The head of a ship's launch frame hangs from two hinges and turns through 86 degrees while a rescue vehicle swings overboard. Each hinge needs a pin: two a year.

Measure along the pin from the hinge's middle.
- Two lugs, each 50 thick, are centred at 205 either side, with 160 bores.
- Between them turns a boss with two greased bronze bushes, 160 bore and 100 long, centred at 120 either side.
- The worst load is 1,030 kN across the pin.
- The pin must not turn in the lugs. One lug has an M20 thread at 107 from the axis.
- A removable cap with an M24 bolt will close one end; the cap must not clamp the lug.
- Salt water; it must be possible to draw the pin for service.

The bushes run directly on the pin, so it must be hard and slow to rust. Stainless 420, turned with 1 mm to spare, quenched and tempered, then ground to size, gives both. The grinding comes last because hardening can swell and bend the pin by more than its play; salt water can still pit it, so the grease must be kept up.

It is 159.8 diameter, 0.2 under the bores, so it slides in by hand guidance. Each half carries 515 kN over 85 mm from lug to bush. That bends the pin with 44 kNm, or 110 MPa, and shears it with 26 MPa.

A head 260 across and 20 thick stops it at one end, and a 22 mm hole in the head takes the M20 bolt that keeps it from turning. The shank is 465 long, 5 mm more than over the lugs, so the cap bears on the pin and stands clear of the lug. The lugs are welded plates, and may measure a millimetre or two more than 460 over their faces; on a shank only half a millimetre longer than 460, the cap would then clamp one. At 462 it still stands 3 mm clear. The M20 bolt holds the head against its lug, so the pin can't slide in that gap. The model shows the pin at its ground size, without the 1 mm to spare. A 2 mm chamfer leads it in.

The model, in build123d:

```python
"""Head pin."""

from functools import cache
from math import radians, tan
from build123d import *

CLEAR = {3: 3.4, 6: 6.6, 8: 9, 12: 13.5, 16: 17.5, 20: 22, 24: 26}
PITCH = {3: 0.5, 4: 0.7, 6: 1, 8: 1.25, 12: 1.75, 16: 2, 20: 2.5, 24: 3}
PIN_PLAY = 0.2
END_PLAY = 5  # keeps the cap off the lugs, which are welded plates and may measure 1 or 2 more over their faces
MAIN_PIN = 160
MAIN_HEAD = 260
MAIN_HEAD_T = 20
LUG_T = 50
PIVOT_GAP = 10  # from the boss to each lug; the bush's flange takes 4 of it, and 6 are left for the boss to float
AXLE, AXLE_HEAD, AXLE_HEAD_T = 80, 150, 12
KEEPER = {MAIN_PIN: (20, 107), AXLE: (12, 58)}  # size and radius of the bolt through a pin's head that keeps it from turning
TOWER_W = 340
HEAD_LUG_X = TOWER_W / 2 + PIVOT_GAP + LUG_T / 2
HEAD_GRIP = 2 * HEAD_LUG_X + LUG_T


def over(place, grip):
    """The far end of a pin whose head lies at place."""
    return place * Pos(0, 0, -grip - END_PLAY) * Rot(180, 0, 0)


def keeper_at(d, way=-1):
    return 0, way * KEEPER[d][1]


def turned(*corners):
    """A body of revolution about z through (radius, z) corners."""
    with BuildPart() as part:
        with BuildSketch(Plane.XZ):
            Polygon(*corners, align=None)
        revolve(axis=Axis.Z)
    return part.part


def tapped(size, depth):
    """What a tap and its drill take out, from z = 0 down."""
    core, bottom = (size - PITCH[size]) / 2, depth + 3 * PITCH[size]
    return turned((0, 0), (0, -bottom - core * tan(radians(20))), (core, -bottom), (core, -depth), (size / 2, -depth), (size / 2, 0))


def headed_pin(d, grip, head, head_t, screw=0):
    """A pin with its head on z = 0, a lead-in at its tail and a thread there for the cap's screw."""
    r, tail, edge = (d - PIN_PLAY) / 2, -grip - END_PLAY, min(2, d / 30)
    with BuildPart() as part:
        add(turned((0, tail), (r - edge, tail), (r, tail + edge), (r, 0), (head / 2, 0), (head / 2, head_t - edge), (head / 2 - edge, head_t), (0, head_t)))
        if screw:
            with Locations(over(Pos(), grip)):
                add(tapped(screw, 2 * screw), mode=Mode.SUBTRACT)
    return part.part


def pin_blank(d, grip):
    return headed_pin(d, grip, MAIN_HEAD, MAIN_HEAD_T, 24) if d == MAIN_PIN else headed_pin(d, grip, AXLE_HEAD, AXLE_HEAD_T, 16)


def kept_pin(d, grip):
    with BuildPart() as part:
        add(pin_blank(d, grip))
        with Locations(keeper_at(d)):
            Hole(CLEAR[KEEPER[d][0]] / 2)
    return part.part


@cache
def make_head_pin():
    return kept_pin(MAIN_PIN, HEAD_GRIP)


result = make_head_pin()
```
